A fogging head weighing about 1.2 kg has to stand high behind a robot's base, on a slim upright that blocks little light from nearby UV lamps. Heights from the upright's foot are: two M5 bolts into the frame at 20 and 120 mm, an M4 tie rod to the mast at 262 mm, inside a 9.5 mm spacer tube clamped between mast and upright, all running fore and aft, and the head's steel plate at 1,272 mm; a solid filler, 11.1 mm square and 280 mm long, slides in from the foot to back the bolts. The upright must take a 30 N push from any side at 1,450 mm without bending for good, along with UV and disinfectant, and ten are made a year.

Pushed fore and aft, the upright bends about the tie rod: 30 × 1,188 = 35.6 N m. Sideways the tie helps little, so I count from the upper bolt: 39.9 N m.

I take square S235 tube, 15.875 mm with a 2.2 mm wall. Its 11.5 mm bore accepts the filler, and its flat faces seat the bolts. At the 4.5 mm tie hole about 339 mm³ of section remain, so the fore-and-aft push gives 105 MPa; sideways it is 89 MPa. Both are well under the 235 MPa yield.

The slim section costs stiffness: 30 N moves the head about 24 mm fore and aft and 30 mm sideways. I accept that for a fogger, which needn't aim finely.

It is sawn to 1,272 mm and drilled through, 5.5 mm for the bolts and 4.5 mm for the tie. The head's plate is welded on top, then both are powder-coated.

CAD program (CadQuery, mm):

```python
"""Pole."""

import cadquery as cq

CLEAR = {4: 4.5, 5: 5.5}  # ISO 273 clearance holes
POLE, POLE_WALL, POLE_R, POLE_Z, POLE_BOLT_Z = 15.875, 2.2, 2.2, (50, 1322), (70, 170)
BRACE_Z = 312


def tube(width, depth, wall, radius, length):
    """Rectangular tube along the plane's normal."""
    return (
        cq.Workplane("XY")
        .rect(width, depth)
        .extrude(length)
        .edges("|Z")
        .fillet(radius)
        .faces(">Z")
        .workplane()
        .rect(width - 2 * wall, depth - 2 * wall)
        .cutThruAll()
    )


def pole_holes():
    bolts = (
        cq.Workplane("XZ")
        .pushPoints([(0, z - POLE_Z[0]) for z in POLE_BOLT_Z])
        .circle(CLEAR[5] / 2)
        .extrude(POLE, both=True)
    )
    brace = (
        cq.Workplane("XZ")
        .center(0, BRACE_Z - POLE_Z[0])
        .circle(CLEAR[4] / 2)
        .extrude(POLE, both=True)
    )
    return bolts, brace


def make_pole():
    pole = tube(POLE, POLE, POLE_WALL, POLE_R, POLE_Z[1] - POLE_Z[0])
    bolts, brace = pole_holes()
    return pole.cut(bolts).cut(brace)


result = make_pole()
```
